This piece roofs a wheel motor in one leg of a toy robot's base; there are four legs, so 40,000 a year.

Datum: the piece's centre, x outward along the leg, y across. All neighbours sit on a 10 mm grid, with faces 5.05 mm above and below.

- Motor case below: pins at (-15, -10) and (-5, 10).
- Body frame above: pin at (-25, 0).
- Fender block above: pins at (25, ±10).
- A tie beam on each side, its face at y = ±15.05: a horizontal pin at x = 15.

Pins are 5.5 mm and reach 9.8 mm in, and the upright ones have 6.2 mm barbs; holes are 5.6 mm with 6.8 x 0.9 mm recesses. When only two wheels touch the floor, the leg pushes 27 N inward along x, and the pin at (-25, 0) takes it. Children also build with this piece elsewhere, so spare grid holes are welcome.

The pins span x = -25 to 25 and y = -10 to 10, which makes six by three cells: 59.9 x 29.9 x 9.9 mm. A solid block that size would sink and cool slowly, so the middle is a 40 x 10 mm window and the holes sit in a ring one cell wide. Pockets between the holes, 2.2 mm deep, thin it further. Those at x = ±20 are only 1.2 mm deep: at 2.2 mm they would cut 0.05 mm into the ends of the corner holes along x, and in the mould their cores would collide with the slides' pins. At 1.2 mm they leave 0.95 mm of plastic over the holes.

The 27 N bends the inner end rail over the 20 mm between the side rails: 27 x 20 / 4 = 135 N mm. Where two holes cross in that rail the stress is about 3 MPa, low for ABS.

Injection moulding suits 40,000 a year. Four slides form the side holes and leave the outer faces square. Two core pins can't cross, so at each corner the hole along y stops half a cell deep. Those four holes take no pin: it meets plastic about 7 mm in, and the last 2.8 mm of its 9.8 stay outside. They stay as spare holes for the kit's short pegs: those of a tile are 6.2 mm long and those of an eye 6.5 mm, so both go fully in.

The model, in CadQuery:

```python
"""Frame 3x6."""

import math
import cadquery as cq

P = 10  # pitch
HALF = 4.95  # half a beam's thickness: neighbours stay 0.1 apart
HOLE, WAIST = 5.6, 5.57  # a hole with draft from both faces is narrowest at its waist
RECESS, RECESS_DEEP = 6.8, 0.9  # at each mouth, for a pin's collar or barb
CORNER = 1.5
DRAFT = 0.6
SLOPE = math.tan(math.radians(DRAFT))
POCKET_DEEP, END_POCKET_DEEP = 2.2, 1.2  # the second: over the ends of the corner holes along x
SIDES = 1, -1


def row(count, pitch=P):
    return [pitch * (k - (count - 1) / 2) for k in range(count)]


def turned(*points):
    """A solid of revolution about z through (radius, z) points."""
    return cq.Workplane("XZ").polyline(points).close().revolve(360, (0, 0, 0), (0, 1, 0)).val()


def bore(deep):
    """A pin hole from its mouth at z = 0 inward along z."""
    return turned(
        (0, 0),
        (RECESS / 2 + 0.03, 0),
        (RECESS / 2, RECESS_DEEP),
        (HOLE / 2, RECESS_DEEP),
        (HOLE / 2, deep),
        (0, deep),
    )


def waisted():
    """A hole through one cell along z, with draft from both faces."""
    land = HALF - RECESS_DEEP
    half = [(WAIST / 2 + SLOPE * land, land), (RECESS / 2, land), (RECESS / 2 + 0.03, HALF), (0, HALF)]
    return turned(*[(r, -z) for r, z in half[::-1]], (WAIST / 2, 0), *half)


def sunk(outline, deep):
    """The outline, sunk into both faces; with draft it narrows on its way."""
    return (
        cq.Workplane("XY", origin=(0, 0, -HALF))
        .placeSketch(outline)
        .extrude(deep, taper=DRAFT)
        .mirror("XY", union=True)
    )


def placed(tool, points, plane="XY"):
    """Copies of a tool at points of a plane."""
    return cq.Workplane(plane).pushPoints(points).eachpoint(lambda loc: tool.moved(loc), True)


across = 6
along = 3
xs, ys = row(across), row(along)
length, width = P * (across - 1) + 2 * HALF, P * (along - 1) + 2 * HALF

part = cq.Workplane("XY").box(length, width, 2 * HALF).edges("|Z").fillet(CORNER)

window = cq.Sketch().rect(2 * (xs[-1] - HALF), 2 * (ys[-1] - HALF)).vertices().fillet(1)
part = part.cut(sunk(window, HALF))

# The holes through the faces
part = part.cut(placed(waisted(), [(x, y) for x in xs for y in ys if abs(x) == xs[-1] or abs(y) == ys[-1]]))

# The waisted pockets between neighbouring holes, on both faces
waist = cq.Sketch().rect(3.4, 7.4).push([(-P / 2, 0), (P / 2, 0)]).circle(4.4, mode="s").reset()
pocket = sunk(waist, POCKET_DEEP)
end_pocket = sunk(waist, END_POCKET_DEEP)
between = row(across - 1)
part = (
    part.cut(placed(pocket.val(), [(x, y) for x in between[1:-1] for y in (ys[0], ys[-1])]))
    .cut(
        placed(
            pocket.rotate((0, 0, 0), (0, 0, 1), 90).val(),
            [(x, y) for x in (xs[0], xs[-1]) for y in row(along - 1)],
        )
    )
    .cut(placed(end_pocket.val(), [(x, y) for x in (between[0], between[-1]) for y in (ys[0], ys[-1])]))
)

# The holes in the edges. At a corner the hole along x has its whole depth, and the other one meets it.
# Two core pins can't cross, so that other one is half a cell deep
for s in SIDES:
    end = cq.Plane(origin=(s * length / 2, 0, 0), xDir=(0, 0, 1), normal=(-s, 0, 0))
    part = part.cut(placed(bore(P), [(0, y) for y in ys], end))
for s in SIDES:
    side = cq.Plane(origin=(0, s * width / 2, 0), xDir=(0, 0, 1), normal=(0, -s, 0))
    part = part.cut(placed(bore(P), [(0, x) for x in xs[1:-1]], side))
    part = part.cut(placed(bore(HALF), [(0, x) for x in (xs[0], xs[-1])], side))

result = part
```
